This is the left side member of a folding deck chair's seat frame. It runs from the floor at the rear up to the sitter's knees. Sizes are from the main pivot, on the rail's centreline.

- Pivot: 6 mm rivet, 40.2 mm grip over a 20 mm outer rail, this rail and two 1.6 mm washers. The 14 mm tail washer and 1.2 mm rolled tail stay below the inner face.
- Crossbars: 283 mm ahead and 688 mm behind; tenons 30 x 13.9 mm, square-cornered, 15 mm long, hidden from outside, with 3 mm shoulders above and below.
- A 19.9 mm rod rests 393, 506 or 619 mm behind, about 17 mm up. It enters from the front and thrusts 540 N down and rearward.
- A retainer lies on the upper edge, 15.5 mm up. Its 3 mm screws go 16.5 mm into the inner face, 341, 441, 541 and 641 mm behind.
- Floor contact: 715 mm behind.
- Bending: 149 N·m at the pivot, 80 N·m at the foremost rod position.
- Outdoor use; 20,000 a year, routed in one clamping.

The bending settles the section. In knot-free beech, 31 x 20 mm gives about 50 MPa at the pivot, roughly half of what breaks it. The upper edge is then 15.5 mm up, as the retainer needs.

Each rod position is a notch with a round seat of 10.5 mm radius and a ramp rising forward at 21 degrees. The thrust drives the rod into the seat, and the ramp lets it in and out. The notch is 9 mm deep and leaves 22 mm of wood, again about 50 MPa.

The rivet's grip leaves 17 mm for wood under the tail washer, so a 20 mm rail gets a recess 3 mm deep. Mortises 16 mm deep keep 4 mm of wood outside. A 5 mm cutter alone would leave radii of 2.5 mm in their corners, and the square tenon would not go in. So each corner has a relief, with that cutter run 2.5 mm past the mortise's upper or lower side, where the tenon's shoulder covers it. The rail runs on 17 mm past each mortise so that the end does not split out.

Every routed cut is made from the inner face, in one clamping. The ends are crowned, with 4 mm corners, so the foot stands on a rounded edge at any slope.

The model, in OpenSCAD:

```openscad
/* Left seat rail. */

$fn = 96;

RAIL_H = 31;
RAIL_T = 20;
EDGE_R = 3;
CROWN_R = 50;
CORNER_R = 4;
SEAT_FOOT = -720;
SEAT_KNEE = 315;
PIVOT_HOLE = 6.2;
RECESS_D = 15;
RECESS_DEPTH = 3;  // the recess sinks the rivet's tail below the inner face
BAR_W = 30;
BAR_INSET = 32;
TENON_T = 14;
MORTISE_DEPTH = 16;
CUTTER_D = 5;  // routs the mortises
GLUE_GAP = 0.1;
MORTISE_L = BAR_W + GLUE_GAP;
SEAT_BARS = [SEAT_KNEE - BAR_INSET, SEAT_FOOT + BAR_INSET];
NOTCH_MIDDLE = -506;
NOTCH_PITCH = 113;
NOTCH_R = 10.5;
NOTCH_RISE = 1.5;
NOTCH_RAMP = 29;
NOTCHES = [-NOTCH_PITCH, 0, NOTCH_PITCH];
RACK_REAR = -155;
PILOT_D = 2.1;
PILOT_DEPTH = 17;
SCREW_COUNT = 4;
SCREW_INSET = 20;
SCREW_PITCH = 100;
SCREWS = [for (i = [0 : SCREW_COUNT - 1]) [RACK_REAR + SCREW_INSET + i * SCREW_PITCH, -RAIL_H / 2]];

eps = 0.01;

// Where the ramp of a notch leaves its round seat.
function ramp_foot(radius, ramp) =
    [pow(radius, 2) / ramp, -radius * sqrt(1 - pow(radius / ramp, 2))];

// The outline of a notch, running out above the rail.
module notch(radius, ramp) {
    foot = ramp_foot(radius, ramp);
    top = [2 * ramp - foot[0], -foot[1]];
    hull() {
        circle(r = radius);
        polygon([[-radius, 0], top, [-radius, top[1]]]);
    }
}

// A hole down from the inner face.
module hole(d, depth) {
    translate([0, 0, -depth])
        cylinder(d = d, h = depth + eps);
}

// The outline of a rail, centred, with crowned ends and round corners.
module outline(length) {
    offset(r = CORNER_R)
        offset(delta = -CORNER_R)
            intersection() {
                hull()
                    for (side = [-1, 1])
                        translate([side * (length / 2 - CROWN_R), 0])
                            circle(r = CROWN_R, $fn = 360);
                square([2 * length, RAIL_H], center = true);
            }
}

// A rail's body with its edges rounded all around.
module blank(length) {
    hull()
        for (a = [0 : 5 : 90]) {
            rise = EDGE_R * (1 - cos(a));
            translate([0, 0, rise - RAIL_T])
                linear_extrude(RAIL_T - 2 * rise)
                    offset(delta = -EDGE_R * (1 - sin(a)))
                        outline(length);
        }
}

module mortise() {
    translate([0, 0, -MORTISE_DEPTH])
        linear_extrude(MORTISE_DEPTH + eps) {
            square([MORTISE_L - CUTTER_D, TENON_T], center = true);
            // both ends, with the cutter run past the square tenon's corners
            for (side = [-1, 1])
                hull()
                    for (end = [-1, 1])
                        translate([side * (MORTISE_L - CUTTER_D) / 2, end * TENON_T / 2])
                            circle(d = CUTTER_D);
        }
}

// A rail along x with crowned ends; its inner face is z = 0, and a rivet's tail lies in each recess.
module rail(start, end, pivots, recessed, mortises) {
    difference() {
        translate([(start + end) / 2, 0, 0])
            blank(end - start);
        for (x = pivots)
            translate([x, 0, 0])
                hole(PIVOT_HOLE, RAIL_T + eps);
        for (x = recessed)
            translate([x, 0, 0])
                hole(RECESS_D, RECESS_DEPTH);
        for (x = mortises)
            translate([x, 0, 0])
                mortise();
    }
}

module seat() {
    translate([0, 0, -RAIL_T - eps])
        linear_extrude(RAIL_T + 2 * eps)
            notch(NOTCH_R, NOTCH_RAMP);
}

difference() {
    rail(SEAT_FOOT, SEAT_KNEE, pivots = [0], recessed = [0], mortises = SEAT_BARS);
    for (x = NOTCHES)
        translate([NOTCH_MIDDLE + x, RAIL_H / 2 + NOTCH_RISE, 0])
            seat();
    translate([NOTCH_MIDDLE, RAIL_H / 2, 0])
        for (p = SCREWS)
            translate(p)
                hole(PILOT_D, PILOT_DEPTH);
}
```
